Wanted: an enclosure for the motor behind the top of a moving dispensing head. The head's body is 80 mm wide. Depths are behind its back face, heights below its top end.

- The motor, 56.4 mm square, has its axis 31 down and its rear face at depth 35. A round brake, 56 mm across, is screwed on there afterwards and reaches depth 51.
- The motor's socket looks left, 31 down at depth 28. A sensor lead also leaves at the left, 68.5 down.
- A 7 mm cap on the body's top overhangs to the rear. It has M4 holes 34.5 mm left and right of centre at depth 5.5, and a third at the right at depth 35.5.
- A cable chain runs past at depth 43, its lower run from 62.6 down to the beam, its upper run from about the body's top end up. The bridge's beam lies 86 down.
- The chain's bracket is fixed to the rear with M3 at the right: 34.5 from centre, 20 down, and 24 from centre, 6 down.
- 300 a year.

The chain leaves 43 mm of depth and the motor with its brake needs 51, so the brake has to stick out, between the chain's two runs. Its lowest point is 59 down, 3.6 mm above the lower run. The housing is 41 mm deep, and a 57 mm round opening in its back lets the brake pass with 0.5 mm all round. The brake can then go on last, with the housing in place.

Three walls of constant section make a channel: extruded 6063-T6, 80 mm wide with 3 mm walls, sawn to 77 mm. That ends 9 mm above the beam.

Three bosses run down the corners and are tapped M4 at the top, so the housing hangs from the cap with no flanges of its own. The boss at the rear right also gives depth to one of the chain bracket's M3 threads; the other has the 3 mm wall, six turns.

The left wall has a 20 x 12 mm window for the motor's plug and a 10 mm hole for the sensor's lead. Each side carries three shallow grooves.

The part in build123d (millimetres):

```python
"""Z motor housing.

x runs up, y to the left as seen from the front, z forward.
The top end of the head's body is at x = 136, its back face at z = -27.
"""

import math
from collections import namedtuple
from build123d import *

PITCH = {3: 0.5, 4: 0.7, 5: 0.8, 6: 1, 8: 1.25}
TAP_DRILL = {3: 2.5, 4: 3.3, 5: 4.2, 6: 5, 8: 6.8}
CLEARANCE = {3: 3.4, 4: 4.5, 5: 5.5, 6: 6.6, 8: 9}
COUNTERBORE = {3: 6, 4: 8, 5: 9.5, 6: 11}
COUNTERSINK = {3: 6.72, 4: 8.96}  # ISO 10642
DRILL_POINT = 140
REAM_STOCK = 0.2
PORT_BOSS = 4.2
SEAT_Z = 5
PULLEY_IN = 31
MOTOR_L = 56
MOTOR_REAR = 14
BRAKE_D = 56
MOTOR_PLATE_T = 6
SENSOR_OUT = 11
Guide = namedtuple("Guide", "width height waist pitch sink top gap block_w block_l steel_l holes thread")
GUIDE_9 = Guide(9, 6.5, 7.4, 20, 3.5, 10, 2, 20, 39.9, 29.9, (16, 15), 3)
Slide = namedtuple("Slide", "letter length travel middle at carriage guide gauge rail blocks home sink block_screw")
Z_SLIDE = Slide("Z", 272, 100, -21, 29, 55, GUIDE_9, 51, 150, (0,), 1, 3.5, "Cap screw M3x10")
Z_BODY_W = 80
Z_BODY_BACK = -27
HOOD_L, HOOD_BACK, HOOD_WALL = 77, -68, 3
HOOD_PORTS = ((34.5, -32.5), (-34.5, -32.5), (-34.5, -62.5))
HOOD_SCREWS, HOOD_PLUG_WAY, HOOD_LEAD_WAY = ((116, -34.5), (130, -24)), (20, 12, 2.5), 10
WAYS = {"+X": (1, 0, 0), "-X": (-1, 0, 0), "+Y": (0, 1, 0), "-Y": (0, -1, 0), "+Z": (0, 0, 1), "-Z": (0, 0, -1)}
DOWN = (Align.CENTER, Align.CENTER, Align.MAX)
Holes = namedtuple("Holes", "kind size face at depth sink rim", defaults=(0, 0))
Windows = namedtuple("Windows", "length width radius face at depth blind", defaults=(False,))


def both_sides(*half):
    """The corners of one half of an outline, then their mirror images."""
    return [*half, *[(-c[0], *c[1:]) for c in reversed(half)]]


def outline(*corners):
    """A sketch through corners (a, b), or (a, b, radius) where they are rounded."""
    with BuildSketch() as shape:
        Polygon(*[c[:2] for c in corners], align=None)
        for radius in sorted({c[2] for c in corners if len(c) == 3}):
            fillet([v for v in shape.vertices() if any(c[2:] == (radius,) and math.dist(c[:2], (v.X, v.Y)) < 1e-4 for c in corners)], radius)
    return shape.sketch


def on_face(face, at):
    return Plane(at, x_dir=(0, 1, 0) if "X" in face else (1, 0, 0), z_dir=WAYS[face])


def end_holes(size, ends, ports, depth):
    """Tapped screw ports in both ends of a profile."""
    return [Holes("blind", size, face, [(x, *p) for p in ports], depth) for face, x in zip(("-X", "+X"), ends)]


def core_of(holes):
    """The drill and its depth, for a blind hole that is tapped or reamed."""
    return (TAP_DRILL[holes.size], holes.depth + 3 * PITCH[holes.size]) if holes.kind == "blind" else (holes.size - REAM_STOCK, holes.depth + 1)


def mouth_of(holes):
    return COUNTERBORE[holes.size] if holes.kind == "bored" else holes.size


def machine(*features):
    """Cuts holes and windows into the part that is being built."""
    for f in features:
        planes = [on_face(f.face, p) for p in f.at]
        if isinstance(f, Windows):
            with BuildSketch(*planes) as opening:
                if 2 * f.radius < f.width:
                    RectangleRounded(f.length, f.width, f.radius)
                elif f.length > f.width:
                    SlotOverall(f.length, f.width)
                else:
                    Circle(f.radius)
            extrude(opening.sketch, f.depth, dir=-Vector(WAYS[f.face]), mode=Mode.SUBTRACT)
            continue
        with Locations(*planes):
            if f.kind == "sunk":
                CounterSinkHole(CLEARANCE[f.size] / 2, COUNTERSINK[f.size] / 2, f.depth, 90)
            elif f.kind == "bored":
                CounterBoreHole(CLEARANCE[f.size] / 2, COUNTERBORE[f.size] / 2, f.sink, f.depth)
            else:
                Cylinder(f.size / 2, f.depth, align=DOWN, mode=Mode.SUBTRACT)
            if f.rim:
                Cone(mouth_of(f) / 2 - f.rim, mouth_of(f) / 2 + f.rim, 2 * f.rim, align=DOWN, mode=Mode.SUBTRACT)
            if f.kind in ("blind", "dowel"):
                core, deep = core_of(f)
                Cylinder(core / 2, deep, align=DOWN, mode=Mode.SUBTRACT)
                with Locations((0, 0, -deep)):
                    Cone(0, core / 2, core / 2 / math.tan(math.radians(DRILL_POINT / 2)), align=DOWN, mode=Mode.SUBTRACT)


def length_of(section, ends):
    """Extrudes a section along x into the part that is being built."""
    extrude(Plane.YZ.offset(ends[0]) * section, ends[1] - ends[0], dir=(1, 0, 0))


def pulley_x(slide):
    return slide.length / 2 - PULLEY_IN


def stroke_end(slide, end):
    """Where the carriage's face stands at that end of the travel."""
    return slide.middle + end * (slide.travel + slide.carriage) / 2


def sensor_at(slide):
    return (stroke_end(slide, slide.home) + slide.home * SENSOR_OUT, slide.home * slide.gauge / 2, SEAT_Z)


def hood_section():
    w, inner = Z_BODY_W / 2, Z_BODY_W / 2 - HOOD_WALL
    with BuildSketch() as section:
        add(outline(*both_sides((w, HOOD_BACK, 1), (w, Z_BODY_BACK, 1), (inner, Z_BODY_BACK, 0.5), (inner, HOOD_BACK + HOOD_WALL))))
        with Locations(*HOOD_PORTS):
            RectangleRounded(2 * PORT_BOSS, 2 * PORT_BOSS, 1.5)
        for middle, width in ((-34, 2), (-44, 6), (-57, 2)):  # grooves down each side
            with Locations(*both_sides((w, middle))):
                Rectangle(2, width, mode=Mode.SUBTRACT)
    return section.sketch


HOOD_ENDS = (Z_SLIDE.length / 2 - HOOD_L, Z_SLIDE.length / 2)
HOOD_THREADS = Holes("tapped", 3, "-Z", [(*p, HOOD_BACK) for p in HOOD_SCREWS], 10)
HOOD_LEADS_Z = MOTOR_REAR / 2 - MOTOR_L - MOTOR_PLATE_T
HOOD_LEAD = Holes("plain", HOOD_LEAD_WAY, "+Y", [(sensor_at(Z_SLIDE)[0], Z_BODY_W / 2, HOOD_LEADS_Z)], HOOD_WALL)
HOOD_CUTS = [HOOD_THREADS, HOOD_LEAD, end_holes(4, HOOD_ENDS, HOOD_PORTS, 10.5)[1],
             Windows(*HOOD_PLUG_WAY, "+Y", [(pulley_x(Z_SLIDE), Z_BODY_W / 2, HOOD_LEADS_Z)], HOOD_WALL),
             Windows(BRAKE_D + 1, BRAKE_D + 1, (BRAKE_D + 1) / 2, "-Z", [(pulley_x(Z_SLIDE), 0, HOOD_BACK)], HOOD_WALL)]  # the brake goes on through the back

with BuildPart() as hood:
    length_of(hood_section(), HOOD_ENDS)
    machine(*HOOD_CUTS)

result = hood.part
```
